Container for 35 L of fertiliser granules, 25 kg. Datum: the spreader's axis at ground level, x forward, in mm.

It is lowered between side beams 306 apart, and cross beams at x = −165 and 221. The side beams are 60 high and fall forward at 10°; their middle is at z = 562 where x = 28. Afterwards a battery, 292 wide, stands behind x = −56 and above z = 364. The container rests on load cells at (−22, ±144, 640) and (212, 0, 589). Horns on the side beams keep it over them: at z = 546 their tips stand at (10, ±127) and (166, ±127).

Under each side beam, at x = 68 and z = 524, a latch tongue swings in. It is 24 wide and 9 thick, and reaches y = ±128. It must stay clear during weighing, but stop the container when it lifts, with 520 N a side.

Below, a spreader collar of 137 bore meets the container at z = 150, held by three M5 thumb screws at z = 160, in front, behind and on the right. A separate rim with lid closes the top, held by four M3 screws through the sides at x = 18 and 108, z = 792. Sun, urea and wash water. 20,000 a year.

One hollow piece without joints keeps granules in and washes clean. HDPE stands urea, and the sun too if it is UV-stabilised; blow moulding makes the whole shape in one shot, with walls of 2.5 mm.

The room dictates the form. The waist is 284 mm wide to pass the beams, and above them the body widens to 336. Low down it swells backward to x = −150, under the battery. Shoulders and a front lug rest on the load cells. The mouth, 182 × 280 mm, lets a sack be emptied into it.

Each latch has a pocket 18 mm deep and 72 mm wide, so the tongue can swing in. It catches over 14 mm, and the sill lies 2 mm below it. The pocket's roof slopes at 45° and sheds granules.

Two points need a trial. The sills come close to yield at 520 N, so the wall there must really be 2.5 mm. The rear floor falls at only 31°, and may keep some granules. The floors over the load cells and in the corners round the outlet fall at only 1° and will keep some, which must be rinsed out.

The model, in CadQuery:

```python
"""Hopper."""

import math
import cadquery as cq

BOTH = (1, -1)


def tan(degrees):
    return math.tan(math.radians(degrees))


DRAFT = 1
CORE_DRAFT = 2
CLEAR = {3: 3.4, 4: 4.5, 5: 5.5, 6: 6.6}
CORNER_Y = 168
FRAME_Z = 562
FRAME_SLOPE = 10
BEAM_H = 60
HOPPER = cq.Location((-28, 0, 0))
HOPPER_WALL, HOPPER_R, WAIST_Y, LEDGE_Z, LUG_Z, TRIM_PLAY = 2.5, 10, 142, 640, 589, 0.1
MOUTH_X, MOUTH, MOUTH_R, MOUTH_Z, SHOULDER_Z = 63, (182, 280), 30, 799, 781
NECK_D = 136
NECK_Z = 150
KNOB_Z = 160
KNOB_ANGLES = (0, 180, 270)
RIM_SCREWS, RIM_SCREW_Z = (MOUTH_X - 45, MOUTH_X + 45), 792
NECK_BLEND, HEAD_BACK, DENT, DENT_Y, DENT_Z, DENT_FLOOR = 3, -49, (56, 34), 48, 697, -45
HOLD_X = 46
HOLD_PLAY = 2
TONGUE_L = 40
TONGUE_T = 9
POCKET_DEPTH, POCKET_W, POCKET_ROOF, POCKET_R = 18, 72, -4, 4  # in the hopper's waist, behind the beam


def faceted(facets, inset):
    """The solid behind all these facets (point, normal) and their twins across y = 0, each moved in by inset."""
    solid = cq.Workplane("XY").box(2000, 2000, 2000)
    for (x, y, z), (a, b, c) in facets:
        for side in BOTH if b else (1,):
            normal = cq.Vector(a, b * side, c).normalized()
            point = cq.Vector(x, y * side, z) - normal * inset
            beyond = cq.Workplane(cq.Plane(point, None, normal)).rect(6000, 6000).extrude(6000)
            solid = solid.cut(beyond)
    return solid.solids().val()


def walls(plan, rise):
    """Facets that stand on a half outline and step in by rise: (z, inset)."""
    corners = [(plan[0][0], 0)] * bool(plan[0][1]) + plan + [(plan[-1][0], 0)] * bool(plan[-1][1])
    turn, facets = math.copysign(1, plan[0][0] - plan[-1][0]), []
    for a, b in zip(corners, corners[1:]):
        out = cq.Vector(b[1] - a[1], a[0] - b[0], 0).normalized() * turn
        for (z0, in0), (z1, in1) in zip(rise, rise[1:]):
            facets.append(((a[0] - out.x * in0, a[1] - out.y * in0, z0), (out.x, out.y, (in1 - in0) / (z1 - z0))))
    return facets


def swollen(solid, r):
    """A faceted solid grown by r, which rounds its edges."""
    skins = solid.shell([], r, kind="arc").Shells()
    return cq.Solid.makeSolid(max(skins, key=lambda skin: skin.Area()))


def hopper_cores():
    """The hopper's faceted bodies, drawn in by their edge radius, each with the radius that blends it into those before."""
    upright, lean = [(0, 0), (1, 0)], tan(DRAFT)
    top, bottom = (lambda z: ((0, 146, z), (0, lean, 1))), (lambda z, y=146: ((0, y, z), (0, lean, -1)))
    spine = walls([(60, 103), (-43, 103), (-45, 0)], upright) + [top(680), bottom(270)]
    belly = (walls([(96, 0), (94, 70), (60, 105), (-129, 105), (-148, 88), (-150, 0)], upright)
             + [((-149, 0, 325), (-0.35, lean, 1)), bottom(178, 76), ((0, 80, 178), (0.1, 1, -0.5)), ((-82, 0, 178), (-0.6, lean, -1)), ((80, 0, 178), (1, lean, -0.5))])
    waist = (walls([(177, 0), (174, 118), (146, WAIST_Y), (20, WAIST_Y), (-8, 90)], upright)
             + [top(690), bottom(200), ((0, WAIST_Y, 256), (0, 1, -0.9)), ((177, 0, 356), (1, lean, -0.3)), ((146, 0, 256), (1, lean, -1.1))])
    cheeks = (walls([(179, 0), (176, 139), (151, 164), (0, 164)], upright)
              + [top(700), ((22, WAIST_Y, LEDGE_Z), (-0.7, 0.6, -1)), ((90, WAIST_Y, 590), (-tan(FRAME_SLOPE), 0.65, -1)), ((0, 0, 0), (-1, lean, 0))])
    head = walls([(184, 0), (180, 141), (153, 168), (-14, 168), (-45, 148), (HEAD_BACK, 0)], [(700, 0), (757, 0), (SHOULDER_Z, 10)]) + [top(SHOULDER_Z), bottom(LEDGE_Z)]
    lug = walls([(230, 0), (229, 22), (150, 54)], upright) + [bottom(LUG_Z, 0), ((230, 0, 622), (1, 2 * lean, 1))]  # for the front load cell
    return [(faceted(facets, HOPPER_R), blend) for facets, blend in ((spine, 0), (belly, 9), (waist, 8), (cheeks, 7), (lug, 5), (head, 5))]


def creases(part):
    """The edges between the hopper's neck and mouth where faces meet at an angle, the longest first."""
    sides = {}
    for face in part.Faces():
        for edge in face.Edges():
            sides.setdefault(edge.hashCode(), (edge, []))[1].append(face)
    sharp = []
    for edge, faces in sides.values():
        if len(faces) == 2 and edge.Length() > 0.0001:
            middle = edge.positionAt(0.5)
            if NECK_Z + 1 < middle.z < MOUTH_Z - 1:
                angle = faces[0].normalAt(middle).getAngle(faces[1].normalAt(middle))
                if math.degrees(angle) > 0.5:
                    sharp.append(edge)
    return sorted(sharp, key=lambda edge: (-round(edge.Length(), 2), round(edge.positionAt(0.5).y)))


def latch_pocket(grow):
    """Room for a latch's tongue to swing over a sill; inside the hopper its roof and sides shed the granules"""
    wall = CORNER_Y - WAIST_Y
    floor = wall + POCKET_DEPTH
    facets = [((floor, 0, 0), (1, 0, 0)), ((TONGUE_L, 0, TONGUE_T + HOLD_PLAY), (tan(CORE_DRAFT), 0, 1)), ((floor, 0, POCKET_ROOF), (1, 0, -1)),
              ((wall, POCKET_W / 2, 0), (1, 1, 0)), ((0, 0, 0), (-1, 0, 0))]
    return swollen(faceted(facets, POCKET_R), POCKET_R + grow)


def dent(side, inset):
    """A shallow dent, narrowing toward its floor."""
    start, end = HEAD_BACK + 1.1 * inset, DENT_FLOOR + inset
    step = (end - start) * tan(62)
    rim = cq.Sketch().rect(*DENT).vertices().fillet(9)
    floor = cq.Sketch().rect(DENT[0] - 2 * step, DENT[1] - 2 * step).vertices().fillet(9 - step)
    return (
        cq.Workplane("YZ", origin=(start, DENT_Y * side, DENT_Z))
        .placeSketch(rim, floor.moved(cq.Location((0, 0, end - start))))
        .loft()
    )


def hopper_body(inset=0, past=0):
    (spine, _), *others = hopper_cores()
    blended = swollen(spine, HOPPER_R - inset)
    for core, blend in others:
        joined = blended.fuse(swollen(core, HOPPER_R - inset)).Solids()[0]
        blended = joined.fillet(blend + inset, creases(joined)).Solids()[0]

    mouth = (
        cq.Workplane("XY", origin=(MOUTH_X, 0, SHOULDER_Z - 15))
        .rect(MOUTH[0] - 2 * inset, MOUTH[1] - 2 * inset)
        .extrude(MOUTH_Z - TRIM_PLAY + past - (SHOULDER_Z - 15))
        .edges("|Z")
        .fillet(MOUTH_R - inset)
    )
    neck_end = NECK_Z + TRIM_PLAY - past
    neck = cq.Workplane("XY", origin=(0, 0, neck_end)).circle(NECK_D / 2 - inset).extrude(195 - neck_end)

    body = cq.Workplane(obj=blended).union(mouth).union(neck)
    body = body.newObject(creases(body.val())).fillet(NECK_BLEND + inset)
    for side in BOTH:
        body = body.cut(latch_pocket(inset).moved(HOPPER.inverse * hold_place(side)))
    body = body.newObject(creases(body.val())).fillet(POCKET_R - inset)
    for side in BOTH:  # two shallow dents in the back of the head
        body = body.cut(dent(side, inset))
    return body


SIDE_BEAM = cq.Location((0, 0, FRAME_Z), (0, 1, 0), FRAME_SLOPE)


def hold_place(side):
    """A hopper latch's pivot, on the underside of its beam."""
    pivot = cq.Plane(cq.Vector(HOLD_X, 0, -BEAM_H / 2), cq.Vector(0, -side, 0), cq.Vector(0, 0, -1))
    return cq.Location((0, CORNER_Y * side, 0)) * SIDE_BEAM * cq.Location(pivot)


hopper = hopper_body().cut(hopper_body(HOPPER_WALL, 1))
for angle in KNOB_ANGLES:
    hopper = hopper.cut(
        cq.Workplane("YZ", origin=(60, 0, KNOB_Z))
        .circle(CLEAR[5] / 2)
        .extrude(15)
        .rotate((0, 0, 0), (0, 0, 1), angle)
    )
for x in RIM_SCREWS:
    hopper = hopper.cut(
        cq.Workplane("XZ", origin=(x, 0, RIM_SCREW_Z)).circle(CLEAR[3] / 2).extrude(150, both=True)
    )

result = hopper
```
